At 885 mm above the floor, the highest deck of a 58 kg robot closes its upper storey and carries the head. Four pillars with M6 screws and 8.8 mm spigots stand at (±139, ±28) from the body's axis, front at -y. From below come a container (M4 at (±60, ±87)), a door rail (eight M3 on radius 166) and two limit sensors; on top go the door's gearmotor at (104, 94), a computer board with holes 100 × 66 mm apart, a speaker and an antenna; a loom and the screen's cable pass through. Head covers with an inside radius of 178 mm fix by M3 at both sides, 19 mm before and behind the middle and 899 mm up, and at the back at 897 mm. Someone may push its front edge with 100 N. The robot's centre of mass, 346 mm up, should stay low. 300 a year.

Weight up here costs stability, so the deck is aluminium 5052-H32, 4 mm thick. In steel it would weigh about 1.9 kg more, and 1.9 × 540/60 would raise the centre of mass by 17 mm.

It is laser-cut, bent and tapped: a disc of 173 mm radius with five tabs at the rim, bent up to stand 17 mm above it. Two on each side stand 12° apart, one for the front cover and one for the rear, and the fifth holds the back. They reach a radius of 177.65 mm, so that their corners just clear the covers' inside.

This alloy takes the bend's 4 mm inside radius. Reliefs 22 mm wide free each tab from the disc's edge. The side screws run along x, 6° off square to their tabs, so the tabs' holes aren't laser-cut: they are drilled and tapped after bending.

The pillar holes are 9 mm and centre on the spigots. The M3 threads for rail, sensors, board and speaker are cut straight into the 4 mm sheet, which saves nuts. A 28 mm hole passes the loom and a 20 mm hole the screen's cable.

The part in CadQuery (millimetres):

```python
"""Top deck."""

import math
import cadquery as cq

HEIGHT = 1078
WALL = 3
HEAD_R = 181
DOME_Z = HEIGHT - HEAD_R
EAR_Z = 899
EAR_X = 191
PLATE_T = 4
TOP_DECK_Z = 885
TOP_DECK_R = 173
TAB_W = 14
TOP_TAB_L = 21
FRONT_TABS, REAR_TABS, BACK_TAB = (-84, 84), (-96, 96), 180
PILLAR_SEAT = 9
CLEAR = {3: 3.4, 4: 4.5, 5: 5.5, 6: 6.6}


def square(x, y, cx=0, cy=0):
    return [(cx + i * x, cy + j * y) for i in (1, -1) for j in (-1, 1)]


def polar(r, angle):
    return r * math.sin(math.radians(angle)), -r * math.cos(math.radians(angle))


UPPER_PILLARS = square(139, 28)
LOOM_WAY = (-144, 0)
LOOM_D = 28
BOARD_INSET = 5
TABLET_AT, TABLET = (-10, -10), (110, 76)
SPEAKER_AT = (0, 138)
SPEAKER_HOLES = [(-41, 0), (41, 0)]
ANTENNA_AT, ANTENNA_THREAD = (-28, 72), 6
DISPLAY_WAY, DISPLAY_WAY_D = (0, -112), 20
BIN_NUTS = square(60, 87)
DOOR_HALF = 53
DOOR_SWING = 96
DRIVE_ANGLE = DOOR_SWING / 2
RAIL_HOLE_R = 166
RAIL_HOLE_ANGLES = range(-147, 148, 42)
MODULE = 2
RING_TEETH = 160
PINION_TEETH = 20
PINION_R = MODULE * (RING_TEETH - PINION_TEETH) / 2
SHAFT_D = 6
GEARMOTOR_HOLES = [(x, y) for x in (-9, 9) for y in (-9, 24)]  # 370 worm gearbox, 18 x 33
SENSOR_R, SENSOR_HOLE_X, SENSOR_WAY_D = 149, 11, 12  # the way passes a 3-pin JST XH plug
SECTOR_LAND = DOOR_HALF - 0.75  # the middle of the plain land at each end of the sector, which a sensor faces when the door is shut or open
SENSOR_ANGLES = (-SECTOR_LAND, DOOR_SWING + SECTOR_LAND)


def cos(a):
    return math.cos(math.radians(a))


def around(r, angle, z=0):
    """An upright place at that radius, its -y pointing outward."""
    return cq.Location((0, 0, 0), (0, 0, 1), angle) * cq.Location((0, -r, z))


def moved(place, points):
    return [(place * cq.Location((x, y, 0))).toTuple()[0][:2] for x, y in points]


def board_holes(size):
    return square(size[0] / 2 - BOARD_INSET, size[1] / 2 - BOARD_INSET)


EAR_HOLE_X = round(HEAD_R * cos(FRONT_TABS[1]))


def tab(face_r, angle, z, length):
    """A tab bent up from the rim of a deck whose far face is at z; its outside lies at face_r."""
    t = PLATE_T
    root = face_r - 2 * t - 6
    return (
        cq.Workplane("YZ")
        .moveTo(-root, z)
        .lineTo(2 * t - face_r, z)
        .tangentArcPoint((-face_r, z + 2 * t), relative=False)
        .lineTo(-face_r, z + length)
        .lineTo(t - face_r, z + length)
        .lineTo(t - face_r, z + 2 * t)
        .tangentArcPoint((2 * t - face_r, z + t), relative=False)
        .lineTo(-root, z + t)
        .close()
        .extrude(TAB_W / 2, both=True)
        .rotate((0, 0, 0), (0, 0, 1), angle)
    )


def tab_r(inside):
    """Where a tab's corners touch a cover of that inside radius."""
    return round(math.sqrt(inside**2 - (TAB_W / 2) ** 2) - 0.01, 2)


REAR_DRIVE = cq.Location((0, 0, TOP_DECK_Z), (1, 0, 0), 180)
RAIL_HOLES = [polar(RAIL_HOLE_R, a) for a in RAIL_HOLE_ANGLES]
GEARMOTOR = around(PINION_R, DRIVE_ANGLE)
SENSORS = [around(SENSOR_R, a) for a in SENSOR_ANGLES]
SENSOR_HOLES = [(-SENSOR_HOLE_X, 0), (SENSOR_HOLE_X, 0)]

r, tabs = tab_r(HEAD_R - WALL - 0.2), (*FRONT_TABS, *REAR_TABS, BACK_TAB)

part = (
    cq.Workplane("XY", origin=(0, 0, TOP_DECK_Z))
    .circle(TOP_DECK_R)
    .pushPoints([LOOM_WAY]).circle(LOOM_D / 2)
    .pushPoints([DISPLAY_WAY]).circle(DISPLAY_WAY_D / 2)
    .pushPoints(UPPER_PILLARS).circle(PILLAR_SEAT / 2)
    .pushPoints([ANTENNA_AT]).circle(CLEAR[ANTENNA_THREAD] / 2)
    .pushPoints(BIN_NUTS).circle(CLEAR[4] / 2)
    .pushPoints(moved(cq.Location((*TABLET_AT, 0)), board_holes(TABLET))).circle(3 / 2)
    .pushPoints(moved(cq.Location((*SPEAKER_AT, 0)), SPEAKER_HOLES)).circle(3 / 2)
    # the rail, motor and sensors of the rear door
    .pushPoints(moved(REAR_DRIVE, RAIL_HOLES)).circle(3 / 2)
    .pushPoints([xy for s in SENSORS for xy in moved(REAR_DRIVE * s, SENSOR_HOLES)]).circle(3 / 2)
    .pushPoints(moved(REAR_DRIVE * GEARMOTOR, GEARMOTOR_HOLES)).circle(CLEAR[3] / 2)
    .pushPoints(moved(REAR_DRIVE * GEARMOTOR, [(0, 0)])).circle((SHAFT_D + 4) / 2)
    .pushPoints([xy for s in SENSORS for xy in moved(REAR_DRIVE * s, [(0, 0)])]).circle(SENSOR_WAY_D / 2)
    .extrude(PLATE_T)
)

# bend reliefs
relief = (
    cq.Workplane("XY", origin=(0, -r, TOP_DECK_Z))
    .rect(TAB_W + 2 * PLATE_T, 5 * PLATE_T)
    .extrude(PLATE_T)
    .edges("|Z")
    .fillet(2)
)
for a in tabs:
    part = part.cut(relief.rotate((0, 0, 0), (0, 0, 1), a))
for a in tabs:
    part = part.union(tab(r, a, TOP_DECK_Z, TOP_TAB_L))

ear_screws = (
    cq.Workplane("YZ")
    .pushPoints([(-EAR_HOLE_X, EAR_Z), (EAR_HOLE_X, EAR_Z)])
    .circle(3 / 2)
    .extrude(EAR_X, both=True)
)
crown_screw = cq.Workplane("XZ").moveTo(0, DOME_Z).circle(3 / 2).extrude(-HEAD_R)

result = part.cut(ear_screws).cut(crown_screw)
```
